Please design the plate that brings 10 A from a lead to the fixed contact of an iron thermostat. Datum: the rivet axis and the plate's underside.

- It is squeezed between two ceramic spacers, 13.5 mm across. The lower one has a 9.2 mm spigot that rises through the plate and centres it.
- The fixed contact sits 10.5 mm from the axis, head up: head 3.2 mm, shank 1.5 mm, to be staked. The moving contact lands on it with up to 1 N, and the 0.35 mm contact gap must not drift.
- The lead is joined out to one side, at right angles to that direction, and leaves parallel to it. Its copper core, 1.6 mm thick, is welded under the plate, across it, 17.25 mm from the axis. There is room out to 23 mm.
- Earthed metal lies 5 mm below; keep 1.5 mm of air.

Open to steam, up to 250 °C. We build 200,000 a year, one in each.

Steam and 250 °C on bare metal that must still take a weld point to stainless steel. I use 304, 0.8 mm thick, pierced and blanked flat in one die, with no bends and no plating to spoil the weld.

The middle is a 14 mm disc with a 9.6 mm hole, 0.4 mm loose on the ceramic spigot. That leaves the spacers a ring just under 2 mm wide to squeeze. The squeeze alone keeps the plate from turning, so the lead must not be used as a handle.

A 6 mm wide arm reaches past the contact, with a 1.6 mm hole for its shank. The contact sits only 3.75 mm outside the spacer, so 1 N bends the arm less than 0.001 mm and the gap stays as set. At right angles runs a 6.5 mm tail, 20.5 mm from the axis to its rounded end, which puts the weld in the middle of its last 6.5 mm. Large 10 mm radii blend the tail into the disc.

The model, in CadQuery:

```python
"""Lower terminal."""

import cadquery as cq

contact_x = 10.5
stack_d = 14
spigot_hole = 9.6
terminal_t, tail_w, tail_len, tail_blend = 0.8, 6.5, 20.5, 10
contact_hole = 1.6
contact_edge = 3

disc = cq.Workplane("XY").circle(stack_d / 2).extrude(terminal_t)
tail = (
    cq.Workplane("XY")
    .center(0, tail_len / 2)
    .slot2D(tail_len, tail_w, 90)
    .extrude(terminal_t)
)
contact_arm = (
    cq.Workplane("XY")
    .center(contact_x / 2, 0)
    .slot2D(contact_x + 2 * contact_edge, 2 * contact_edge)
    .extrude(terminal_t)
)

# blend the tail and the contact arm into the disc
plan = (
    disc.union(tail)
    .union(contact_arm)
    .edges("|Z")
    .edges(
        cq.selectors.BoxSelector(
            (-tail_w, stack_d / 2 - 1, 0), (tail_w, stack_d / 2, terminal_t)
        )
    )
    .fillet(tail_blend)
    .edges("|Z")
    .edges(
        cq.selectors.BoxSelector(
            (stack_d / 2 - 0.8, -contact_edge - 1, 0),
            (stack_d / 2 - 0.5, contact_edge + 1, terminal_t),
        )
    )
    .fillet(1)
)

holes = (
    cq.Workplane("XY")
    .circle(spigot_hole / 2)
    .moveTo(contact_x, 0)
    .circle(contact_hole / 2)
    .extrude(terminal_t)
)

result = plan.cut(holes)
```
